- Carries a scanner's mirrors, lens and line sensor under the page.
- Datum: middle of the reading line on the page; x right, y rear, z up, mm.
- Light, as (y,z): (0,0), (0,−43), (−9,−17), (47,−16), (−14.2,−24.4), (−11.7,−35.5), then level rearward.
- Mirrors, 3 thick: 182x7, 170x18 (used twice), 112x10, 46x12.
- Lens barrel 14x12 at y 20.6, focus ±1.5. Sensor board at y 61.6, screws x ±35.
- Shaft: x 119, z −18.5; two 12x6 bushes, outer flange faces y −24 and 27. Rail: x −86, z −51.
- MXL belt: x 114.4, z −35.3, teeth down. A spring steel clip, 10 wide, clamps it to the carriage and catches on a barb.
- Lock hook: round a 4.6 peg, y 1, z −13, x −137 to −142.
- Home sensor flag: x −8, rear edge y 1, down to z −59.
- Lamp cover: rests at z −9, screws (±80,21) on seats at z −11.4. Its lamp trough, x ±121, y −4.5 to 13.5, hangs to z −13.7 with the lamp caps' barbs. Inverter screws: (−60,14), (−33,36).
- To pass: the motor, which at home stands right of x 71 and behind y 40.5, z −62.5 to −34.5; the power supply under the wing, top at z −17.
- Belt force: up to 22 N.
- 200,000 a year.

Mirrors, lens and sensor must keep their places to each other, so one moulding holds them all: an open tub with 2 mm walls in PBT with 30% glass, stiff and flame-retardant beside the lamp's high voltage.

Every mirror is lowered in from above. The first and last lie on their backs, the other two on the ends of their faces, on pairs of 2.4 mm ribs. The tub widens toward the page to let in light from its edges.

The lens slides in a 14.2 mm sleeve. A set screw in a brass insert presses it on the bore's bottom line, which keeps it square. Behind it a closed tunnel keeps stray light off the sensor.

Two bores moulded by separate slides would not line up, so they are reamed together to 11.98 mm for the pressed bushes. The belt sits in five grooves on a foot 4.6 mm to the side of the shaft's axis, so its pull hardly skews the carriage. A small shoe rides the rail.

The part in CadQuery (millimetres):

```python
"""Carriage.

x and y are the brief's, but z counts from the table under the scanner: the page lies at 72.5 (GLASS_Z).
SHAFT_X, RAIL_X, HOME_X and BELT_X count from the scanner's middle, 8 (AXIS_X) to the left of the datum.
"""

import math
import cadquery as cq

DRAFT = 1
WALL = 2.5
DECK_Z = 75.5
AXIS_X = 8  # middle of the window and of the optics
GLASS_T = 3
TAPE_T = 0.5
GLASS_Z = DECK_Z - WALL - TAPE_T
FOOT_H = 3
STANDOFF_H = 4
BOARD_T = 1.6
BOARD_Z = FOOT_H + STANDOFF_H
BOARD_TOP = BOARD_Z + BOARD_T
RAIL_X = -78
RAIL_Z = 21
HOME_X = 0
GEAR_W = 4
PITCH = 2.032
PULLEY_N = 20
BELT_W = 4.8
PULLEY_W = 6
PITCH_R = PULLEY_N * PITCH / (2 * math.pi)
PULLEY_R = PITCH_R - 0.254
PLATE_X = 111
PLATE_T = 1.2
COLLAR = 3
BUSH_L = 6
BUSH_SEAT = 11.98
GEAR_X = PLATE_X + PLATE_T + COLLAR + 0.2
BELT_X = GEAR_X + GEAR_W + PULLEY_W / 2
RETURN_AT = cq.Vector(16, 31)
SHAFT_X = 127
SHAFT_Z = 54
TUB_X, TUB_REAR_X, TUB_Y, TUB_Z, TUB_T = 95, 68, (-23, 30, 53.5), (23, 63.5), 2
BAY_Y, BUSH_Y, FOOT_Y, FOOT_T = (-7, 16), (-22, 25), -8, 3.7
PEG_AT, PEG_D, PEG_X, WING_X, WING_Z = (1, 59.5), 4.6, (-136.6, -141.8), -131, (57, 58.6)
COVER_SCREWS, COVER_SEAT_Z, INVERTER_SCREWS, INVERTER_Z = [(-80, 21), (80, 21)], 61.1, [(-60, 14), (-33, 36)], 34
SENSOR_SCREWS = [(-35, 0), (35, 0)]
LEAD_HOLE = (46, 43)
LEAD_HOLE_D = 8
FOCAL, REDUCTION, OPTIC_Z, LENS_D, MIRROR_T = 33, 6, 37, 14, 3
RAY = [cq.Vector(0, GLASS_Z), cq.Vector(0, 29.5), cq.Vector(-9, 55.5), cq.Vector(47, 56.5)]
Z_DIR = cq.Vector(0, 0, 1)


def facing(k):
    """The normal of the mirror that turns the light at RAY[k]."""
    return ((RAY[k - 1] - RAY[k]).normalized() + (RAY[k + 1] - RAY[k]).normalized()).normalized()


RAY.append(RAY[2] + facing(2).cross(Z_DIR) * 9)
DOWN = (RAY[4] - RAY[3]) - facing(2) * (2 * (RAY[4] - RAY[3]).dot(facing(2)))
RAY.append(RAY[4] + DOWN * ((OPTIC_Z - RAY[4].y) / DOWN.y))
LENS_Y = RAY[5].x + FOCAL * (1 + REDUCTION) + GLASS_T / 3 - sum((b - a).Length for a, b in zip(RAY, RAY[1:]))
RAY.append(cq.Vector(LENS_Y, OPTIC_Z))
SENSOR_Y = round(LENS_Y + FOCAL * (1 + 1 / REDUCTION) + 2.5, 1)  # the board's face, 2.5 behind the pixels
SLEEVE_Y, SLEEVE_D, SLEEVE_Z = (LENS_Y - 3.5, LENS_Y + 6), LENS_D + 0.2, OPTIC_Z + 0.1  # the lens slides 1.5 each way in it for focus
LENS_SCREW = (0, sum(SLEEVE_Y) / 2, OPTIC_Z + LENS_D / 2 + 5)
INSERT_D = 4
MIRRORS = [(RAY[1], facing(1), 182, 7), ((RAY[2] + RAY[4]) * 0.5, facing(2), 170, 18), (RAY[3], facing(3), 112, 10), (RAY[5], facing(5), 46, 12)]  # middle, normal, length, width


def drawn(plan, z0, z1, draft=DRAFT):
    """The plan, drawn from z0 up or down to z1; it narrows on the way by the draft."""
    solid = plan.extrude(abs(z1 - z0), taper=draft)
    if z1 < z0:
        solid = solid.mirror("XY")
    return solid.translate((0, 0, z0))


def block(x, y, z, draft=0):
    """A box between pairs of sizes, that narrows from z[0] to z[1]."""
    plan = cq.Workplane("XY").center(sum(x) / 2, sum(y) / 2).rect(abs(x[1] - x[0]), abs(y[1] - y[0]))
    return drawn(plan, *z, draft)


def post(at, d, z, draft=0, on=cq.Plane.named("XY")):
    """A round boss or hole of diameter d at z[0], that narrows to z[1]."""
    height = abs(z[1] - z[0])
    start, way = cq.Vector(at[0], at[1], z[0]), cq.Vector(0, 0, z[1] - z[0])
    if draft:
        solid = cq.Solid.makeCone(d / 2, d / 2 - height * math.tan(math.radians(draft)), height, start, way)
    else:
        solid = cq.Solid.makeCylinder(d / 2, height, start, way)
    return cq.Workplane(obj=solid.moved(on.location))


def about(middle, size):
    return middle - size / 2, middle + size / 2


def prism(on, points, span):
    """An outline on a plane, drawn between two distances from it."""
    return cq.Workplane(on).workplane(offset=span[0]).polyline(points).close().extrude(span[1] - span[0])


REAR = cq.Plane((0, 0, 0), (-1, 0, 0), (0, 1, 0))  # seen from behind: (-x, z), and y for the distance


def tub_plan(inset):
    a, b, (y0, y1, y2) = TUB_X - inset, TUB_REAR_X - inset, TUB_Y
    points = [(-a, y0 + inset), (a, y0 + inset), (a, y1 - inset), (b, y1 - inset), (b, y2 - inset), (-b, y2 - inset), (-b, y1 - inset), (-a, y1 - inset)]
    plan = cq.Sketch().polygon(points + points[:1]).vertices().fillet(2).reset()
    return cq.Workplane("XY").placeSketch(plan)


def bay(inset):
    """The tub widens toward the glass, where the light from the edges of the scanned page comes in."""
    sections = []
    for z, x, lean in ((TUB_Z[1], 110.5, 0), (29, 91.8, 0.6)):
        half = x - 1.1 * inset
        y0, y1 = BAY_Y[0] + inset + lean, BAY_Y[1] - inset - lean
        corners = [(-half, y0, z), (half, y0, z), (half, y1, z), (-half, y1, z)]
        sections.append(cq.Wire.makePolygon([cq.Vector(*p) for p in corners], close=True))
    return cq.Workplane(obj=cq.Solid.makeLoft(sections, True))


def tunnel():
    """The room from the lens to the sensor; its walls keep stray light out."""
    sections = []
    for y, half, low, high in ((SLEEVE_Y[1], 8.5, 26, 44.6), (TUB_Y[2] - TUB_T, 26.6, 25.6, 45), (SENSOR_Y + 1, 26.9, 25.4, 45.2)):
        corners = [(-half, y, low), (half, y, low), (half, y, high), (-half, y, high)]
        sections.append(cq.Wire.makePolygon([cq.Vector(*p) for p in corners], close=True))
    return cq.Workplane(obj=cq.Solid.makeLoft(sections, True))


def sleeve_pocket():
    """Cores the lens's sleeve out from below."""
    pocket = block(about(0, SLEEVE_D - 0.4), (SLEEVE_Y[0] + 2.2, SLEEVE_Y[1] - 2), (TUB_Z[0], OPTIC_Z - 6.5), DRAFT)
    return pocket.cut(post((0, SLEEVE_Z), SLEEVE_D + 4, SLEEVE_Y, on=REAR))


def mirror_seat(middle, normal, length, width):
    """The room that a mirror is lowered into."""
    across = Z_DIR.cross(normal) * (width / 2 + 0.1)
    corners = sorted((middle + across * s - normal * t for s in (-1, 1) for t in (0, MIRROR_T)), key=lambda p: p.x)
    left, low, right = corners[0], min(corners, key=lambda p: p.y), corners[-1]
    points = [(left.x - 0.5, left.y + 30), (left.x, left.y), (low.x, low.y), (right.x, right.y), (right.x + 0.5, right.y + 30)]
    return prism("YZ", points, about(0, length + 1))


bush_bore = BUSH_SEAT

floor, rim = TUB_Z
shaft, belt = SHAFT_X - AXIS_X, RETURN_AT.y + PULLEY_R
carriage = (
    drawn(tub_plan(0), rim, floor)
    .union(bay(0))
    .union(block((WING_X, -100), BAY_Y, (rim, WING_Z[0]), DRAFT))  # wing; its narrow nose, with the peg that the lock hooks, passes the lock's hub
    .union(block((PEG_X[0], WING_X + 1), about(PEG_AT[0], 9), (rim, WING_Z[0]), DRAFT))
    .union(post(PEG_AT, PEG_D, (PEG_X[0] + 1, PEG_X[1]), DRAFT, on=cq.Plane.named("YZ")))
)
for y, way in zip(BUSH_Y, (1, -1)):  # lugs, reamed in line for the pressed bushes
    end = y + way * BUSH_L
    lug = (
        block((TUB_X - 3, shaft + 8.8), about(end - way, 3.6), (rim, SHAFT_Z - 8.5), DRAFT)
        .cut(prism("XZ", [(shaft + 9, SHAFT_Z - 3), (shaft + 3, SHAFT_Z - 9), (shaft + 9, SHAFT_Z - 9)], (-30, 30)))
        .union(post((-shaft, SHAFT_Z), 16, (end - 2 * way, y), DRAFT, on=REAR))
        .cut(post((-shaft, SHAFT_Z), bush_bore, (y, end + way), on=REAR))
    )
    carriage = carriage.union(lug)

# toothed foot under the belt's upper run, with a barb for the clamp
tip = BELT_X + BELT_W / 2 + 0.2 - AXIS_X
carriage = carriage.union(block((TUB_X - 2, tip), about(FOOT_Y, 11), (belt, belt - FOOT_T), DRAFT))
for y in (FOOT_Y + k * PITCH for k in range(-2, 3)):
    carriage = carriage.cut(prism("YZ", [(y - 0.65, belt), (y - 0.42, belt - 0.55), (y + 0.42, belt - 0.55), (y + 0.65, belt)], (tip - 6, tip)))
carriage = carriage.union(prism("XZ", [(tip - 7.5, belt - FOOT_T), (tip - 7.5, belt - FOOT_T - 0.5), (tip - 4.6, belt - FOOT_T)], about(-FOOT_Y, 3)))

# hollow
carriage = (
    carriage.cut(drawn(tub_plan(TUB_T), rim, floor + TUB_T))
    .cut(bay(TUB_T))
    .cut(block((WING_X + TUB_T, 115), (BAY_Y[0] + TUB_T, BAY_Y[1] - TUB_T), (rim, WING_Z[1]), DRAFT))
    .cut(block((PEG_X[0] + TUB_T, WING_X + 3), about(PEG_AT[0], 5), (rim, WING_Z[1]), DRAFT))
)

# ribs that the mirrors lie on: 1 and 4 on their backs, 2 and 3 on the ends of their faces
for seat, x, y, top in zip(MIRRORS, (70, 83, 54, 16), ((-6, 6), (TUB_Y[0] + 1, -6.5), (42, TUB_Y[2] - 1), (TUB_Y[0] + 1, -5.5)), (28.5, 56, 59, 38)):
    for side in (-1, 1):
        rib = block(about(side * x, 2.4), y, (floor + 1, top), 0.55).cut(mirror_seat(*seat))
        carriage = carriage.union(rib)

# lens tunnel, and the rim and bosses that the sensor board stands on
hood = cq.Workplane("XY").polyline([(-9.8, SLEEVE_Y[1] - 2.2), (9.8, SLEEVE_Y[1] - 2.2), (29.9, TUB_Y[2] - 1), (-29.9, TUB_Y[2] - 1)]).close()
carriage = carriage.union(drawn(hood, floor + 1, 47))
board_rim = cq.Workplane(REAR).workplane(offset=TUB_Y[2] - 1).center(0, 35.3).rect(57.6, 23.6).extrude(SENSOR_Y - TUB_Y[2] + 1, taper=DRAFT)
carriage = carriage.union(board_rim)
# sleeve for the lens; a set screw presses the barrel on the bore's bottom line, which keeps it square
sleeve = (
    block(about(0, SLEEVE_D + 4.6), SLEEVE_Y, (floor + 1, SLEEVE_Z + SLEEVE_D / 2 + 2), DRAFT)
    .intersect(prism("XZ", [(-12, floor), (12, floor), (12, OPTIC_Z + 1), (0, OPTIC_Z + 13), (-12, OPTIC_Z + 1)], (0, -40)))
    .union(post(LENS_SCREW, 2 * INSERT_D + 0.5, (OPTIC_Z, LENS_SCREW[2]), DRAFT))
)
carriage = (
    carriage.union(sleeve)
    .cut(sleeve_pocket())
    .cut(tunnel())
    .cut(post((0, SLEEVE_Z), SLEEVE_D, (SLEEVE_Y[0] - 1, SLEEVE_Y[1] + 1), on=REAR))
    .cut(post(LENS_SCREW, INSERT_D, (LENS_SCREW[2], OPTIC_Z)))
    .cut(post(LEAD_HOLE, LEAD_HOLE_D, (TUB_Y[2] + 1, TUB_Y[2] - 3), on=REAR))  # passes the inverter's plug
)
for x, _ in SENSOR_SCREWS:
    carriage = carriage.union(post((x, OPTIC_Z), 6.6, (TUB_Y[2] - 1, SENSOR_Y), DRAFT, on=REAR))
    carriage = carriage.cut(post((x, OPTIC_Z), 2.45, (SENSOR_Y, TUB_Y[2] - 3), 0.55, on=REAR))
for at in COVER_SCREWS:  # cored from below
    carriage = carriage.union(post(at, 7.4, (floor + 1, COVER_SEAT_Z), 0.55))
    carriage = carriage.cut(post(at, 4.2, (floor, COVER_SEAT_Z - 9), 0.55))
    carriage = carriage.cut(post(at, 2.4, (COVER_SEAT_Z, COVER_SEAT_Z - 9)))
for at in INVERTER_SCREWS:
    carriage = carriage.union(post(at, 6.2, (floor + 1, INVERTER_Z), DRAFT))
    carriage = carriage.cut(post(at, 2.4, (INVERTER_Z, floor + TUB_T)))
carriage = carriage.union(block(about(RAIL_X - AXIS_X, 5), about(10, 8), (floor, RAIL_Z + 0.5), 20))  # shoe
carriage = carriage.union(block(about(HOME_X - AXIS_X, 1.6), (-9, 1), (floor, BOARD_TOP + 5), DRAFT))  # flag; it trips the home sensor 1 before the stop

result = carriage
```
